Four of these are needed a year, two for each of two jobs in one robot.

**On a lift's drive shaft**
- The shaft is 7.94 mm steel, with 3 mm cross holes ready, one centred 4.4 mm out from the bearing on each side.
- One hub carries a 6 mm thick gear with an 8 mm centre hole and four 6-32 clearance holes on a 16 mm circle. The other keeps the shaft from sliding out.
- From the bearing to the shaft's end there is 14.5 mm on the gear's side, gear included, and 8.5 mm on the other.
- Torque reaches 5.5 N m when both motors stall, in either direction.

**On a swinging bracket**
- It screws to a 2 mm bracket with the same hole pattern, and holds a bushing with a 7.8 mm body, 11 mm long.

A torque of 5.5 N m is too much to trust to a set screw on a round shaft. A 3 mm spring pin goes right through hub and shaft instead, and carries 5.5 / 0.00794 = 690 N at each side of the shaft.

The hub is turned from 6061-T6 bar, 24 mm across and 8 mm long, so it fits the 8.5 mm of shaft with 0.5 to spare. Its face is flat, without a pilot: the shaft runs on through the gear's own 8 mm hole and centres it.

The 8 mm reamed bore also takes the bushing, so one part does both jobs. There the pin hole stays empty. The four tapped holes sit at 45° to the pin, which leaves 2.4 mm between them.

The model, in OpenSCAD:

```openscad
// Shaft hub.

$fn = 96;

PATTERN_R = 8;
SCREW_D = 3.5;
SHAFT_BORE = 8;
HUB_D = 24;
HUB_L = 8;
PIN_D = 3;
CHAMFER = 0.3;
eps = 0.01;

DIAGONALS = [45, 135, 225, 315];

// Half section of a turned piece, chamfered at both ends, inside and outside.
module turned_section(diameter, length, bore, edge = CHAMFER, start = 0) {
    r = diameter / 2;
    z = start + length;
    polygon([
        [r - edge, start], [r, start + edge],
        [r, z - edge], [r - edge, z],
        [bore / 2 + edge, z], [bore / 2, z - edge],
        [bore / 2, start + edge], [bore / 2 + edge, start]
    ]);
}

// For a spring pin, right through along X.
module pin_hole(z, across) {
    translate([0, 0, z])
        rotate([0, 90, 0])
            cylinder(d = PIN_D, h = across + 2, center = true);
}

difference() {
    rotate_extrude()
        turned_section(HUB_D, HUB_L, SHAFT_BORE, start = -HUB_L);

    for (a = DIAGONALS)
        rotate([0, 0, a])
            translate([PATTERN_R, 0, -HUB_L - eps])
                cylinder(d = SCREW_D, h = HUB_L + 2 * eps);

    pin_hole(-HUB_L / 2, HUB_D);
}
```
